- Keeps mud and grass from the left drive tyre off the top of a robotic mower.
- Origin on the ground under the rear axle's middle: x to the tail, y right, z up (mm).
- Tyre: radius 112 about a cross axis at x = 0, z = 112; it spans y = −199 to −273 and turns both ways.
- It stands on a band of the lid that falls 0.345 mm per mm toward the tail and is 193.5 high at x = −80.
- The band has two upright 4.6 holes, reached from inside the lid, at (−80, −174.5) and (−56, −174.5).
- The hood's rear corner ends at (−149, −206), so stay behind it.
- Thrown stones, wet grass, sun; it is knocked by shrubs but never used to lift the mower.
- 5,000 a year.

Mainly the front upper part of the tyre sheds dirt toward the covers when driving forward, so the fender spans x = −101 to about 8 instead of wrapping the wheel. Its outer surface is an arc of 141 mm radius, centred 105 mm above the ground. The lip's inner radius is 134.5 mm, which leaves at least 15 mm over the tyre for wet grass. Outward it ends about 10 mm short of the tyre's edge at the top, and it narrows toward the front.

I mould it in polypropylene, because it will be struck by stones and branches and should bend before it cracks. The wall is 3 mm.

The arch stands on one leaning post, whose foot is cut to the slope of the lid's band, so it bears all along its edge. Two bosses in the post take thread-forming screws from inside the lid. The front lip leans away from the lid's side wall, so the two mould halves shut on a slope there and don't scrape.

The part in CadQuery (millimetres):

```python
"""Left fender."""

import math
import cadquery as cq

WALL = 3
LEAN = math.tan(math.radians(1.2))  # draft of walls
RIB_LEAN = math.tan(math.radians(0.6))  # draft of ribs and bosses
SHUT_LEAN = math.tan(math.radians(4))  # of edges at which the mould's halves shut on each other
BOSS, PILOT = 8.4, 3.3  # thread-forming screw: boss, pilot hole
LID_Z = 148
BODY = [(108, 70, 12), (92, 90, 6), (92, 119, 9), (52, 119, 12), (38, 184, 16), (-112, 184, 70), (-190, 219, 50), (-432, 219, 45), (-520, 82, 40), (-526, 0, 200)]
BODY_SECTION = [(240, 100, 0), (240, 125.5, 0), (202, 179, 60), (181, 200.5, 60), (95, 265, 0)]  # half, across
RIDGE_X, RIDGE_SLOPE = -172, 0.345
SHOULDER_X, SHOULDER_Z = -264, 257
WING_Z = 158
FENDER_R, FENDER_Z, FENDER_LIP = 141, 105, 6.5
FENDER = [(9, 217, 9), (9, 264, 9), (-60, 257, 90), (-101, 238, 7), (-101, 179, 6), (-76, 176, 12), (-34, 198, 20)]
FENDER_HEEL = (-97, 183.1, 199)  # where the front lip leaves the lid's edge
FENDER_SCREWS = [(-80, 174.5), (-56, 174.5)]


def ridge_z(x):
    """Height of the band that falls from the shoulders to the tail."""
    return SHOULDER_Z - RIDGE_SLOPE * (x - SHOULDER_X)


def both(half):
    """A half outline and its mirror image."""
    return half + [(u, -v, r) for u, v, r in reversed(half) if v]


def moved_in(points, inset):
    """The same counter-clockwise outline, moved inward by inset."""
    moved = []
    for corner, radius, _, _, turn, inward in bends(points):
        corner += inward * (inset / math.cos(turn / 2))
        moved.append((corner.x, corner.y, radius and max(radius - math.copysign(1, turn) * inset, 0.5)))
    return moved


def bends(points):
    """For each corner: its place and radius, the ways in and out, the angle between them, and the bisector to the left."""
    corners = [cq.Vector(u, v) for u, v, _ in points]
    for k, corner in enumerate(corners):
        come = (corner - corners[k - 1]).normalized()
        go = (corners[(k + 1) % len(corners)] - corner).normalized()
        turn = math.atan2(come.cross(go).z, come.dot(go))
        yield corner, points[k][2], come, go, turn, cq.Vector(-come.y - go.y, come.x + go.x).normalized()


def outline(plane, points, offset=0, inset=0):
    """The wire through rounded corners, moved inward by inset."""
    ends = []
    for corner, radius, come, go, turn, inward in bends(moved_in(points, inset)):
        reach = radius * math.tan(abs(turn) / 2)
        middle = corner + inward * math.copysign(radius / math.cos(turn / 2) - radius, turn)
        ends.append((corner - come * reach, middle, corner + go * reach, radius))
    wire = cq.Workplane(plane).workplane(offset=offset).moveTo(ends[0][0].x, ends[0][0].y)
    for (_, middle, end, radius), following in zip(ends, ends[1:] + ends[:1]):
        if radius:
            wire = wire.threePointArc((middle.x, middle.y), (end.x, end.y))
        wire = wire.lineTo(following[0].x, following[0].y)
    return wire.close()


def stack(*levels):
    """A solid through several (outline, height, inset)."""
    wires = [outline("XY", points, z, inset).val() for points, z, inset in levels]
    return cq.Workplane(obj=cq.Solid.makeLoft(wires, True))


def drafted(points, z0, z1, inset=0):
    """The outline at z0, narrowing toward z1."""
    return stack((points, z0, inset), (points, z1, inset + LEAN * abs(z1 - z0)))


def prism(plane, points, start, end):
    return outline(plane, points, start).extrude(end - start)


def tyre_arch(radius):
    return cq.Workplane("XZ", origin=(0, 120, FENDER_Z)).circle(radius).extrude(-200)


def boss(at, root, tip):
    """A round post, growing toward its root."""
    height = abs(tip - root)
    return cq.Workplane(obj=cq.Solid.makeCone(
        BOSS / 2 + RIB_LEAN * height, BOSS / 2, height, cq.Vector(*at, root), cq.Vector(0, 0, tip - root)))


def pilot(at, mouth, floor):
    """The cored hole for a thread-forming screw, with its lead-in."""
    r = PILOT / 2
    return (
        cq.Workplane("XZ", origin=(*at, 0))
        .polyline([(0, mouth - 1), (r + 0.5, mouth - 1), (r + 0.5, mouth), (r, mouth + 0.7), (r - 0.009 * (floor - mouth), floor), (0, floor)])
        .close()
        .revolve(360, (0, 0), (0, 1))
    )


def lid_body():
    """The falling bands of the lid, on which the fender sits."""
    side = [(RIDGE_X, 100, 0), (140, 100, 0), (140, WING_Z, 0),
            (SHOULDER_X + (SHOULDER_Z - WING_Z) / RIDGE_SLOPE, WING_Z, 40), (RIDGE_X, ridge_z(RIDGE_X), 0)]
    section = BODY_SECTION + [(-y, z, r) for y, z, r in reversed(BODY_SECTION)]
    return (
        drafted(both(BODY), LID_Z, 240)
        .intersect(prism("XZ", side, -300, 300))
        .intersect(prism("YZ", section, -650, 200))
    )


def fender_body(wall=0):
    """An arch over the tyre and the leaning post that carries it."""
    foot = [(-33, 157, 5), (-33, 215, 0), (-99, 215, 0), (-99, 170, 5), (-78, 157, 10)]
    head = [(-35, 199, 5), (-35, 214, 0), (-97, 214, 0), (-97, 181, 5), (-77, 179, 10)]
    post = stack((foot, 168 - wall, 1.1 * wall), (head, 246, 1.1 * wall))
    return drafted(FENDER, 165 - wall, 250, 0.85 * wall - 1).union(post).intersect(tyre_arch(FENDER_R - wall))


def fender_relief():
    """All that is left open under a fender; the post ends square on the plane of the lid's band, and the front lip leans away from its wall."""
    band = prism("XZ", [(-150, 150, 0), (0, 150, 0), (0, ridge_z(0), 0), (-150, ridge_z(-150), 0)], -300, -130)
    x, y, z = FENDER_HEEL
    heel = prism("YZ", [(150, 150, 0), (y + 2 * SHUT_LEAN * (z - 150), 150, 0), (y, z, 0), (150, z, 0)], -150, x)
    return (
        prism("YZ", [(176, 150, 0), (300, 150, 0), (300, 260, 0), (207, 260, 0)], -150, 50)
        .union(band)
        .intersect(tyre_arch(FENDER_R - FENDER_LIP))
        .union(heel)
    )


def make_right_fender():
    """Screwed to the band of the lid from inside."""
    fender = fender_body().cut(fender_body(WALL)).cut(fender_relief())
    for at in FENDER_SCREWS:
        fender = fender.union(boss(at, 230, 175).intersect(fender_body(WALL / 2)))
    fender = fender.cut(lid_body())
    for at in FENDER_SCREWS:
        fender = fender.cut(pilot(at, 176, 236).intersect(fender_body(WALL - 0.6)))
    return fender


result = make_right_fender().mirror("XZ")
```
